At the right end of the splicer's sleeve oven, a hinged clamp holds the ribbon and keeps the oven's lid shut. Use the hinge pin's axis as datum, and x from the splicer's middle.

- Pin: 2.5 mm, x 34 to 62. The oven's ears occupy x 42 to 45.2 and 52.8 to 56.
- Ribbon: 3.1 x 0.3, 12.5 in front, in a trough whose floor is 3.5 below the axis. A 14 x 3 x 1 rubber pad, bonded to the clamp at x 48, must just touch that floor.
- Magnet in the oven: 5 across, at x 52, 18.5 in front, its face 1.5 above the axis. Ours is 5 x 2.
- Lid: ends at x 39.2. Its lug reaches x 43.2, 16.5 to 19.4 in front, with its top 5.45 up.

It opens 106 degrees by finger, beside a 200 C heater, and carries a 15 x 16 hot-surface label. 1,200 a year.

Beside a 200 C heater, PC-ABS would soften, so the clamp is moulded in glass-filled PPS, with a slide for the pin's bore.

A 2 mm top plate covers x 39.6 to 62, with its underside 5.5 above the axis. That is 0.05 over the lid's lug, so closing the clamp closes the lid, and the magnet holds both.

Two knuckles bored 2.8 turn on the 2.5 pin, one inside the inner ear and one outside the outer ear. A skirt closes the outer end.

A block under the plate ends 2.5 below the axis. With the 1 mm pad it reaches the trough's floor, so even a thin ribbon is gripped. The ribbon is as wide as the pad and dents it only a little: 0.3 deep would take about 3 MPa x 0.3 x 42 mm2 = 38 N, and the magnets pull with less than 10 N, or 10 x 18.5 / 12.5 = 15 N at the pad. So the clamp rides up by most of the ribbon's 0.3. The magnets then stand up to 0.3 x 18.5 / 12.5 = 0.44 apart and still pull the pad onto the ribbon, while the lid has up to 0.5 of play under the plate. A round boss holds our magnet in a 5.2 seat, flush with the oven's magnet.

The front edge reaches 24.7 forward of the pin and juts out at the outer corner, where a finger lifts it. The label has a recess 0.25 deep.

The part in CadQuery (millimetres):

```python
"""Right clamp, shut. x runs from the splicer's middle, -y is the front, and the hinge pin's axis lies at y 65.5, z 141."""

import cadquery as cq

DRAFT = 0.6
MAGNET_SEAT = 5.2  # for magnets of 5 across, glued in
GRIP = (14, 3, 1)
OVEN_Y = 53
OVEN_TOP = 142.5
OVEN_PIVOT_Y = 65.5
OVEN_PIVOT_Z = 141
CLAMP_X = (39.6, 62)
CLAMP_TOP = 148.5
CLAMP_REAR = 67
KNUCKLE_BORE = 2.8
RIBBON_Z = 137.5
OVEN_MAGNET, GRIP_X = (52, 47), 48


def rect(x0, x1, y0, y1, z):
    """A rectangle between its sides, drawn at height z."""
    return cq.Workplane("XY", origin=((x0 + x1) / 2, (y0 + y1) / 2, z)).rect(x1 - x0, y1 - y0)


def oven_knuckle(a, b, top):
    pivot = cq.Workplane("YZ", origin=(a, OVEN_PIVOT_Y, OVEN_PIVOT_Z))
    web = pivot.rect(CLAMP_REAR - OVEN_PIVOT_Y, top - OVEN_PIVOT_Z, centered=False).extrude(b - a)
    return pivot.circle(5.8 / 2).extrude(b - a).union(web)


(x0, x1), under, low = CLAMP_X, CLAMP_TOP - 2, OVEN_PIVOT_Z - 3

clamp = (
    cq.Workplane("XY", origin=(0, 0, under))
    .polyline([(x0, 46), (44.5, 44), (57, 40.8), (x1 + 1.5, 40.8), (x1, 45), (x1, CLAMP_REAR), (x0, CLAMP_REAR)])
    .close()
    .extrude(CLAMP_TOP - under)
    .edges("|Z")
    .fillet(1)
    .faces(">Z")
    .edges()
    .fillet(0.7)
)

# outer skirt
skirt = cq.Sketch().rect(3.5, CLAMP_REAR - 44.5).vertices().fillet(0.8)
clamp = clamp.union(
    cq.Workplane("XY", origin=(x1 - 3.5 / 2, (44.5 + CLAMP_REAR) / 2, under))
    .placeSketch(skirt)
    .extrude(low - under, taper=DRAFT)
)
clamp = clamp.union(
    rect(x0, x0 + 2.2, OVEN_PIVOT_Y - 3, CLAMP_REAR, under).extrude(low - under, taper=DRAFT)
)
for a, b in ((x0, x0 + 2.2), (x1 - 3.5, x1)):
    clamp = clamp.union(oven_knuckle(a, b, under))

clamp = clamp.union(
    cq.Workplane("XY", origin=(GRIP_X, OVEN_Y, under))
    .rect(GRIP[0], GRIP[1] + 0.2)
    .extrude(RIBBON_Z + GRIP[2] - under, taper=DRAFT)
)
clamp = clamp.union(
    cq.Workplane("XY", origin=(*OVEN_MAGNET, under)).circle(7.4 / 2).extrude(OVEN_TOP - under, taper=DRAFT)
)

# front skirt
clamp = clamp.union(
    cq.Workplane("XY", origin=(0, 0, under))
    .polyline([(44.2, 44.8), (50.5, 43.1), (50.5, 44.6), (44.2, 46.3)])
    .close()
    .extrude(OVEN_TOP + 0.2 - under, taper=DRAFT)
)

magnet = cq.Workplane("XY", origin=(*OVEN_MAGNET, OVEN_TOP))
clamp = clamp.cut(magnet.circle(MAGNET_SEAT / 2).extrude(2))
clamp = clamp.cut(magnet.circle(4 / 2).extrude(under - OVEN_TOP))
clamp = clamp.cut(
    cq.Workplane("YZ", origin=(x0 - 1, OVEN_PIVOT_Y, OVEN_PIVOT_Z))
    .circle(KNUCKLE_BORE / 2)
    .extrude(x1 - x0 + 2)
)

# for the warning label
clamp = clamp.cut(rect(44.5, 60.5, 48, 65, CLAMP_TOP).extrude(-0.25).edges("|Z").fillet(1.5))

result = clamp
```
